A 1.2 mm cord loops round the thumb of a powered glove and pulls it closed with up to 143 N. This piece carries the loop and passes the force to the back of the thumb, where the pressure must stay below 0.3 MPa. The datum is a 5 mm collar in the middle of the palm side, which stands 0.9 mm out of the leather and from which both ends of the loop come. The collar shifts by a millimetre or so under load. The gloved thumb is a round of 12.5 mm radius, drawn out 4 mm toward the palm, with flat sides 23.4 mm apart; the thumb fills 21.8 mm of that. The joint's axis is 15.9 mm behind the datum and the tip 27 mm ahead. Leather pads of 0.8 mm and a 5 mm band must lie against the piece. Twenty are needed a year.

Pressure sets the length: 143 N / 0.3 MPa / 21.8 mm is 21.9 mm. The shell on the thumb's back is 26 mm long, 13 mm each way, which gives a mean of 0.25 MPa and ends 2.9 mm short of the joint. It is 1.2 mm thick, with its inner edges rounded.

A hoop 5 mm wide goes all round, with a 1.8 mm groove for the cord. Its ends butt on the collar with 0.1 mm of play, so the hoop takes the squeeze and the loop can't tighten on the thumb. Each end carries half the pull on about 3 mm²: 72 / 3 = 24 MPa, roughly half of what PA12 bears. A 0.6 mm slit under the collar lets the ends follow its shift.

Hoop, shell and curved groove are one printed piece. On the back the hoop stands 2.4 mm above the pads, which keeps the cord off the leather.

CAD program (build123d, mm):

```python
"""Thumb saddle. The origin is the centre of the thumb's round, x toward the tip and z toward the back; the collar comes out of the leather at z = -16.5."""

import math
from build123d import *

CLOTH = 0.8
FINGER = (12, 9.6, 26, ((70, 29), (20, 25)))
LITTLE = (10.5, 8.4, 22, ((70, 28), (20, 23)))
THUMB = (12.5, 10, 15, ((40, 43),))
KEEL = 4  # a digit is cut this much deeper on the palm's side, for its guides
SADDLE_W, SADDLE_T, SADDLE_GROOVE, SADDLE_FLOOR, SADDLE_EDGE = 5, 2.4, 1.8, 1.1, 0.5
CHEEK_T, CHEEK_FLOOR, CHEEK_R = {FINGER: 1.1, LITTLE: 1.1, THUMB: 2.2}, 0.9, 4
COLLAR_PLAY, COLLAR_GAP, SADDLE_SLIT = 0.1, 4, 0.6  # room round an eyelet's collar, how wide its seat lies open on the saddle's faces, and the hoop's parting
SHELLS, SHELL_T, SHELL_R = {FINGER: (-14, 10), LITTLE: (-14, 10), THUMB: (-13, 13)}, 1.2, 1
SHOE_AXIS = 2.6
EYELET_D = 5
EYELET_BEND = 3.5
EYELET_LIP = 0.8
FAR = 600
HIGH = (Align.CENTER, Align.CENTER, Align.MAX)
ACROSS = Plane.YZ.location


def girdle(radius, top=0, bottom=KEEL):
    """A digit's section: a round, drawn out toward the palm's side."""
    with BuildSketch() as outline:
        with Locations((0, -(top + bottom) / 2)):
            SlotCenterToCenter(bottom - top, 2 * radius, rotation=90)
    return outline.sketch


EYELET_OUT = EYELET_BEND + EYELET_LIP - SHOE_AXIS


def flattened(radius, top, side, corner):
    """A digit's section that is cut back to a flat on each side."""
    with BuildSketch() as outline:
        add(girdle(radius, -top))
        Rectangle(2 * side, FAR, mode=Mode.INTERSECT)
        fillet([point for point in outline.vertices() if abs(point.X) > side / 2], corner)
    return outline.sketch


def round_saddle(size, lift):
    """Round a saddle, that far over the floor of its groove."""
    return flattened(size[0] + SADDLE_FLOOR + lift, SHELL_T + CLOTH, size[0] - CLOTH + CHEEK_FLOOR + lift, CHEEK_R + lift).wire()


size = THUMB

radius, side, (start, end) = size[0], size[0] - CLOTH, SHELLS[size]
groove = ACROSS * round_saddle(size, SADDLE_GROOVE / 2)
with BuildPart() as shell:
    with BuildSketch(Plane.YZ.offset(start)):
        add(flattened(radius + SHELL_T, 0, side, SHELL_R))
        Circle(radius, mode=Mode.SUBTRACT)
        split(bisect_by=Plane.ZX.offset(math.sqrt(radius ** 2 - (side - CLOTH) ** 2)))
    extrude(amount=end - start)
    fillet([edge for edge in shell.edges().filter_by(GeomType.CIRCLE) if math.isclose(edge.radius, radius)], SADDLE_EDGE)
with BuildPart() as hoop:
    with BuildSketch(Plane.YZ):
        add(flattened(radius + SADDLE_T, SHELL_T + CLOTH, side + CHEEK_T[size], CHEEK_R))
        add(flattened(radius, 0, side, SHELL_R), mode=Mode.SUBTRACT)
    extrude(amount=SADDLE_W / 2, both=True)
    fillet([edge for face in hoop.faces().filter_by(Plane.YZ) for edge in face.outer_wire().edges()], SADDLE_EDGE)
    with BuildSketch(Plane(groove @ 0, (1, 0, 0), groove % 0)):
        Circle(SADDLE_GROOVE / 2)
    sweep(path=groove, is_frenet=True, mode=Mode.SUBTRACT)
    # The collar's seat, the slot by which the loop's legs reach the groove, and the parting that lets the ends follow the eyelet until its band is taut
    with Locations((0, 0, CLOTH - radius - KEEL)):
        Cylinder(EYELET_D / 2 + COLLAR_PLAY, EYELET_OUT + COLLAR_PLAY, align=HIGH, mode=Mode.SUBTRACT)
        Box(SADDLE_W, COLLAR_GAP, EYELET_OUT + COLLAR_PLAY, align=HIGH, mode=Mode.SUBTRACT)
        Box(SADDLE_GROOVE, EYELET_D, 2 * SADDLE_T, align=HIGH, mode=Mode.SUBTRACT)
        Box(SADDLE_W, SADDLE_SLIT, 2 * SADDLE_T, align=HIGH, mode=Mode.SUBTRACT)
    add(shell.part)

result = hoop.part
```
